The last shaft of a toy's lifting gearbox turns at about 22 rpm between two blind plastic bearings, and 100,000 are needed a year. Measured from the floor of the first bearing, that bearing's mouth is at 3.4 mm, the second's at 29.8 mm and its floor at 34.2 mm; in between, a wheel with its pinion turns loose from 3.7 to 12 mm, a collar is fixed at 12.3 to 15.2 mm, a clutch gear slides and turns loose from 16.2 to 21.3 mm, and an output pinion is fixed from there to 29.6 mm. At worst the loose pinion's teeth push sideways with 3 N at 10 mm, the clutch gear's with 11 N at 20 mm and the output pinion's with 25 N at 26.4 mm; all bores will be made to suit the shaft, but the loose pinion, 4 mm across its tooth roots, must keep a wall of 0.8 mm.

Bending decides the diameter. If the two large forces pull the same way, the moment at the clutch gear is 11 × 16.65 × 9.75 / 26.4 + 25 × 3.4 × 16.65 / 26.4 = 121 N mm.

- At 1.5 mm that gives 32 × 121 / (π × 1.5³) = 365 MPa, close to the yield of plain low-carbon wire.
- At 2 mm it gives 154 MPa, and the loose pinion's 3 N adds less than a tenth.
- Above 2.25 mm, with 0.15 mm of play in its bore, the loose pinion's wall gets too thin.

So the shaft is 2 mm steel wire. It is 34 mm long, which leaves 0.2 mm of end play between the bearing floors.

It has no head, because both ends disappear into bearings and pieces are threaded on from both sides. Each end tapers to 1.4 mm over 0.6 mm, so that it finds bores and bearings by itself. C10C wire can be cut and pointed quickly on a header, then knurled between rolling dies. The knurls hold the pinion and the collar without keys or flats, and nickel plating keeps the shaft from rusting.

The part in CadQuery (millimetres):

```python
"""Output shaft."""

import cadquery as cq

PIN = 2
PIN_POINT = (0.3, 0.6)
LONG = 34


def pin_profile(long):
    """Steel pin from z = 0 to long, with a lead-in at each end."""
    r, (taper, point_long) = PIN / 2, PIN_POINT
    return [(0, 0), (r - taper, 0), (r, point_long), (r, long - point_long), (r - taper, long), (0, long)]


# The profile is (radius, z), revolved about the upright axis
result = cq.Workplane("XZ").polyline(pin_profile(LONG)).close().revolve(360, (0, 0), (0, 1))
```
